A field robot's drive legs can be shifted sideways to suit the crop rows. Each leg's bracket ends in a toe that is bolted to a low cross beam. We need the piece on the beam that receives this bolt.

- The beam is a 30 mm square aluminium tube with 3 mm walls. The piece is fixed for good to its rear face.
- Measured inward from the beam's end, the M8 bolt must fit at 15 mm and at every 25 mm up to 165 mm.
- The bolt is level with the beam's middle. The toe's front face lies 20 mm behind the beam.
- A strut stands on the beam from 185 mm inward.
- A spanner reaches the bolt only from behind; nothing can be held in front.
- The bolt pushes or pulls with up to 2 kN, fore and aft.
- Outdoors, wet and muddy.
- 60 a year.

The bolt can only be turned from behind, so the thread has to be in the piece itself. A 3 mm tube wall holds too little thread for a joint that is undone at every change of rows. I use solid 6061 flat bar, which welds to the beam.

The 20 mm thickness fills the space up to the toe and gives an M8 thread 2.5 diameters long. The bolt reaches 17 mm into it, so at 2 kN the shear in the thread is about 2,000 / (π x 8 x 17 / 2) = 9 MPa. The bar is 30 mm high, level with the beam.

Seven tapped through holes, 25 mm apart, cover all the positions and leave 17 mm of metal between them. A length of 180 mm puts 15 mm beyond the end holes and stays 5 mm clear of the strut. It is sawn, drilled, tapped and tumbled, then welded to the beam and coated with the frame, with its threads plugged to keep the coat out.

Left open, the six threads not in use take in mud, and the beam shuts their front ends, so grit stays in them and wears the aluminium at the next change of rows. After coating, I close each with a nylon set screw M8 x 16, put in dry so that thread locker still holds the bolt there later, and flush with the rear face so that the toe still seats. When the leg is shifted, the set screw from the new hole goes into the one that the bolt has left. Six to a bar make 360 a year.

The part in build123d (millimetres):

```python
"""Toe bar. Welded behind each end of the low cross beam, so that the track is set from behind.

Its origin is the bar's middle, 90 mm inward from the beam's end; X runs along the beam and +Y to the rear.
"""

from build123d import *

Y = Vector(0, 1, 0)
Z = Vector(0, 0, 1)
DOWN = (Align.CENTER, Align.CENTER, Align.MAX)
LOW_BEAM = 30
TOE_BAR, TOE_BAR_T = 180, 20  # takes the front brackets' toe bolts at every track
TRACK_STEP = 25  # holes that set the track to the crop rows
LEG_SETTINGS = range(-3, 4)  # steps of track adjustment


def at(origin, z=Z, x=None):
    return Location(Plane(origin, x_dir=x, z_dir=z))


def drill(d, depth, *places):
    """Holes into the faces that the places look out of."""
    with Locations(*places):
        Cylinder(d / 2, depth, align=DOWN, mode=Mode.SUBTRACT)


with BuildPart() as bar:
    Box(TOE_BAR, TOE_BAR_T, LOW_BEAM)
    drill(8, TOE_BAR_T, *[at((k * TRACK_STEP, TOE_BAR_T / 2, 0), Y) for k in LEG_SETTINGS])  # M8; nylon set screws close the six not in use

result = bar.part
```
